Below the blades of a turbomolecular pump, a smooth 100 mm rotor skirt turns anticlockwise at 50,000 rpm and must drag gas down along this fixed part into the exhaust. Heights are from the top face of an aluminium base, which offers a 126 mm bore with its floor at −58 mm, a 24 mm exhaust port in the wall at −44 mm and six M3 threads on a 134 mm circle; the skirt starts at −54 mm, the lowest blades, 132.5 mm across, pass at +10 mm, and a spacer ring of 134 mm bore rests on top at +8 mm, centred by a 142 mm lip 3 mm deep. Gas creeping behind that ring must find its way back, the skirt grows 0.12 mm in radius at speed, gas drag puts under 0.1 N m on this part, and halogen gas and 120 °C bakeout apply to all 1,200 a year.

The skirt is smooth, so the pumping grooves go in here. There are 24, left-handed, so gas carried anticlockwise is led downward. Each is 3 mm deep and 4 mm wide along the axis. With a lead of 120 mm they repeat every 5 mm, which leaves 1 mm lands. They run out at both ends, for the gas and for the cutting tool.

The bore is 101 mm. Its 0.5 mm gap keeps 0.38 mm when the skirt has grown. I turn the part from 6061-T6, which expands with the base, and nickel plate it against the etch gas.

A 125.9 mm seat, 20 mm long, centres it in the base. Below that the barrel is only 112 mm, leaving a 7 mm wide passage to the exhaust port. It ends 4 mm above the floor so the grooves can empty.

The six screw pockets are 5.5 mm deep and open to the rim. They reach 2.5 mm below the spacer ring's lip, so gas from behind the ring returns through them.

The part in FreeCAD (millimetres):

```python
"""Drag stator, upright, with z = 0 at its lower end; the base's top face is at z = 54."""

import FreeCAD as App
import Part
from FreeCAD import Vector

CLEAR = {2: 2.4, 2.5: 2.9, 3: 3.4, 4: 4.5, 5: 5.5, 6: 6.6, 8: 9, 12: 13}
PLENUM_D = 126
SKIRT_D = 100
STATOR_D = 142
STACK_PLAY = 0.1
DRAG_BORE, DRAG_D, DRAG_H, DRAG_FLANGE, DRAG_SEAT, DRAG_BOLTS = SKIRT_D + 1, 112, 62, 8, 20, (134, 6, 30)
STARTS, LEAD, GROOVE_W, GROOVE_H, DRAG_SINK = 24, 120, 4, 3, (6, 5.5)
Z = Vector(0, 0, 1)


def section(*corners):
    """Half section to revolve, from corners (diameter, z) or (diameter, z, chamfer)."""
    points = [Vector(d / 2, 0, z) for d, z, *_ in corners]
    outline = []
    for k, corner in enumerate(corners):
        if len(corner) == 3:
            for other in (points[k - 1], points[(k + 1) % len(points)]):
                outline.append(points[k] + (other - points[k]).normalize() * corner[2])
        else:
            outline.append(points[k])
    return Part.Face(Part.makePolygon(outline + outline[:1]))


def circle_of(bolts, z=0):
    d, count, start = bolts
    return [App.Placement(Vector(0, 0, z), App.Rotation(Z, start + k * 360 / count))
            * App.Placement(Vector(d / 2, 0, 0), App.Rotation()) for k in range(count)]


def drag_section():
    under, seat, rim = DRAG_H - DRAG_FLANGE, PLENUM_D - STACK_PLAY, STATOR_D - STACK_PLAY
    return section((DRAG_BORE, 0), (DRAG_D, 0), (DRAG_D, under - DRAG_SEAT), (seat, under - DRAG_SEAT, 1), (seat, under),
                   (rim, under), (rim, DRAG_H, 0.5), (DRAG_BORE, DRAG_H))


r = DRAG_BORE / 2
groove = Part.makePolygon([
    Vector(r - GROOVE_H, 0, -GROOVE_W / 2),
    Vector(r + GROOVE_H, 0, -GROOVE_W / 2),
    Vector(r + GROOVE_H, 0, GROOVE_W / 2),
    Vector(r - GROOVE_H, 0, GROOVE_W / 2),
    Vector(r - GROOVE_H, 0, -GROOVE_W / 2),
])
helix = Part.makeHelix(LEAD, DRAG_H + 2 * GROOVE_W, r, 0, True)
turn = Part.Wire(helix.Edges).makePipeShell([groove], True, True)
turn.translate(Vector(0, 0, -GROOVE_W))

stator = drag_section().revolve(Vector(0, 0, 0), Z, 360)
stator = stator.cut([turn.rotated(Vector(0, 0, 0), Z, k * 360 / STARTS) for k in range(STARTS)])

hole = Part.makeCylinder(CLEAR[3] / 2, DRAG_FLANGE, Vector(0, 0, -DRAG_FLANGE))
# The screws' pockets are open to the rim, and lead gas from behind the spacer rings back to the grooves
width, depth = DRAG_SINK
pocket = Part.makeCylinder(width / 2, depth, Vector(0, 0, -depth)).fuse(
    Part.makeBox(STATOR_D - DRAG_BOLTS[0], width, depth, Vector(0, -width / 2, -depth)))
places = circle_of(DRAG_BOLTS, DRAG_H)
stator = stator.cut([hole.transformed(place.toMatrix()) for place in places])
stator = stator.cut([pocket.transformed(place.toMatrix()) for place in places])

result = stator
Part.show(result)
```
